The battery of a delivery robot slides into a tunnel from the rear. This part shuts the tunnel and must come off with a hand tool when the pack is changed. Datum: middle of the pack's rear face, at the top of the floor plate.

- Pack: 150 mm wide, 85 mm high, 4.3 kg. A foam pad at its far end pushes it rearward; with a knock, allow 100 N.
- Sockets in its rear face at x = ±58, 54 mm up, up to 18 × 10 mm; their plugs stay reachable.
- Floor plate, 5 mm thick: two slots 30.6 × 4.6 mm, centred at x = ±40, 2 mm behind the face. Nothing may show below the plate.
- A steel tab above, flush with the pack's face: M4 nuts at x = ±18, 108 mm up.
- A rear panel screws to this part with two M4 screws at x = ±79, 24 mm up. Its other screw wells, 13 mm across, stand at x = ±42, 108 mm up.
- 2,000 a year.

Two screws at the top are enough if the lower edge hooks in. So the part is one flat plate whose two tongues, 30 mm wide, stand 4 mm deep in the floor slots. To take it off, undo the screws, lift it by 4.5 mm and pull.

Low down it is 170 mm wide, for the panel's two screws. Above 34 mm it narrows to 56 mm, which leaves the plugs free and passes between the panel's upper wells.

Steel of 4 mm gives an M4 thread more than five turns, so the panel needs no nuts here. Held at floor and screws, 108 mm apart, the plate sees 2.6 N m from 100 N at the pack's middle: 17 MPa where it is 56 mm wide. It is laser-cut without a bend, tapped in a jig, tumbled and zinc plated.

The part in FreeCAD (millimetres):

```python
"""Battery retainer. Stands in two slots of the lower plate behind the battery, and presses it against its pad.

y runs up from the ground, and the top of that plate is at y = 38; z runs forward, and the pack's rear face is at z = 4.
"""

import FreeCAD as App
import Part
from FreeCAD import Vector

base_levels = ((33, 13), (161.5, 8.4), (203, 0))
base_foot = base_levels[0][0]
plate_t = 5
plate_top = base_foot + plate_t
retainer_t, retainer_top, retainer_screw_x, retainer_tongue_x, retainer_tongue = 4, 153, 18, 40, (30, 4)
dock_wells = ((79, 62), (42, 146))


def both_sides(*points):
    return [(sx * x, y) for sx in (-1, 1) for x, y in points]


retainer_screws = both_sides((retainer_screw_x, dock_wells[1][1]))


def drilled(*patterns):
    """Cylinders for each (places, diameter)."""
    return [Part.makeCylinder(d / 2, retainer_t + 2, Vector(x, y, -1)) for places, d in patterns for x, y in places]


(well_x, well_z), x, w, tip = dock_wells[0], retainer_tongue_x, retainer_tongue[0], plate_top - retainer_tongue[1]
half = [(x - w / 2, plate_top), (x - w / 2, tip), (x + w / 2, tip), (x + w / 2, plate_top), (well_x + 6, plate_top),
        (well_x + 6, well_z + 10), (retainer_screw_x + 10, well_z + 10), (retainer_screw_x + 10, retainer_top)]
points = [Vector(x, y, 0) for x, y in half + [(-x, y) for x, y in half[::-1]]]
outline = Part.makePolygon(points + points[:1])
p = Part.Face(outline).extrude(Vector(0, 0, retainer_t))
corners = [e for e in p.Edges if e.BoundBox.ZLength > retainer_t / 2 and e.CenterOfMass.y > well_z]
p = p.makeFillet(4, corners)
p = p.cut(drilled((both_sides(dock_wells[0]), 4), (retainer_screws, 4.8)))

result = p
Part.show(result)
```
